A cam head of under 22 kg stands on a stack of plates above its riser. I need the plate that lies between the lower cross plate and a ground height packing, and that makes up 12 mm of the stack.

Take x from below the camshaft towards the track, and y from the head's middle. Four M6 screws pass at x 26 and 96, y ±60. Two 6 mm dowels, pressed into the riser, pass at x 63, y ±60. At the front, x 112, two 18 mm wide jack plates stand against the stack. Each takes one M5 screw into this plate, at y ±61 and mid-thickness. The jacks push the head along x during setting, before it is dowelled. The cross plate below reaches from x -99 and is 144 mm wide up to x 112; from there it runs on to x 175, 100 mm wide. Over that narrow part hangs the head's nose block, from x 113 and down to 3 mm below this plate's top. A motor prop stands behind x -126. Twenty a year.

This is a spacer that must be flat and hold two edge screws. Rolled aluminium plate, 12 mm thick, is used as it comes. The ground packing above takes up the height error, so neither face needs machining. The outline is laser-cut at 211 x 144 mm, flush with the wide part of the cross plate and 1 mm short of the nose block, and the holes are drilled in a jig.

An M5 thread in the middle of a 12 mm edge keeps 3.5 mm of metal on each side. It is 8 mm deep. The drill's point then stops 1.9 mm short of the M6 hole behind it, so a longer thread would soon break through.

The M6 holes are 6.6 mm, which leaves play while the jacks set the head. The dowel holes are reamed to 6.02 mm together with the rest of the stack, after setting, and so fix what the jacks have found.

CAD program (FreeCAD, mm):

```python
"""Slide plate."""

import FreeCAD as App
import Part
from FreeCAD import Vector

UP = Vector(0, 0, 1)
RIGHT = Vector(1, 0, 0)
BOTH = (-1, 1)
PITCH = {3: 0.5, 4: 0.7, 5: 0.8, 6: 1, 8: 1.25, 10: 1.5, 12: 1.75, 16: 2}
CORE = {3: 2.5, 4: 3.3, 5: 4.2, 6: 5, 8: 6.8, 10: 8.5, 12: 10.2, 16: 14}
CLEAR = {3: 3.4, 4: 4.5, 5: 5.5, 6: 6.6, 8: 9, 10: 11}
RISER_HALF = 72
RISER_X = (-99, 179)
PLATE_T = 12
HOLD_DOWNS = [(x, s * 60) for x in (26, 96) for s in BOTH]
HEAD_DOWELS = [(63, s * 60) for s in BOTH]  # reamed through all plates when the jacks and the ground packing have set the head to the track
JACK_Y = 61
SIDE_X = (-60, 112)


def at_z(z, points):
    return [Vector(x, y, z) for x, y in points]


def hole(kind, d, points, way, depth):
    """Cutters for holes that start at points on a face which looks toward way.
    ream: of diameter d; blind tap, clear: for a screw M d."""
    r = CLEAR[d] / 2 if kind == "clear" else d / 2
    down = way * -1
    cutters = []
    for p in points:
        cutters.append(Part.makeCylinder(r, depth, p, down))
        if kind == "blind tap":
            core, floor = CORE[d] / 2, depth + 2 * PITCH[d]
            cutters.append(Part.makeCylinder(core, floor - depth, p + down * depth, down))
            cutters.append(Part.makeCone(core, 0, 0.6 * core, p + down * floor, down))
    return cutters


def riser_plate(xs, t):
    box = Part.makeBox(xs[1] - xs[0], 2 * RISER_HALF, t, Vector(xs[0], -RISER_HALF, 0))
    corners = [e for e in box.Edges if abs(e.CenterOfMass.z - t / 2) < 1e-6]
    return box.makeFillet(2, corners)


def stack_holes(t):
    return hole("clear", 6, at_z(t, HOLD_DOWNS), UP, t) + hole("ream", 6.02, at_z(t, HEAD_DOWELS), UP, t)


def jack_taps():
    return hole("blind tap", 5, [Vector(SIDE_X[1], s * JACK_Y, PLATE_T / 2) for s in BOTH], RIGHT, 8)


plate = riser_plate((RISER_X[0], SIDE_X[1]), PLATE_T)
for cutter in stack_holes(PLATE_T) + jack_taps():
    plate = plate.cut(cutter)

result = plate.removeSplitter()
Part.show(result)
```
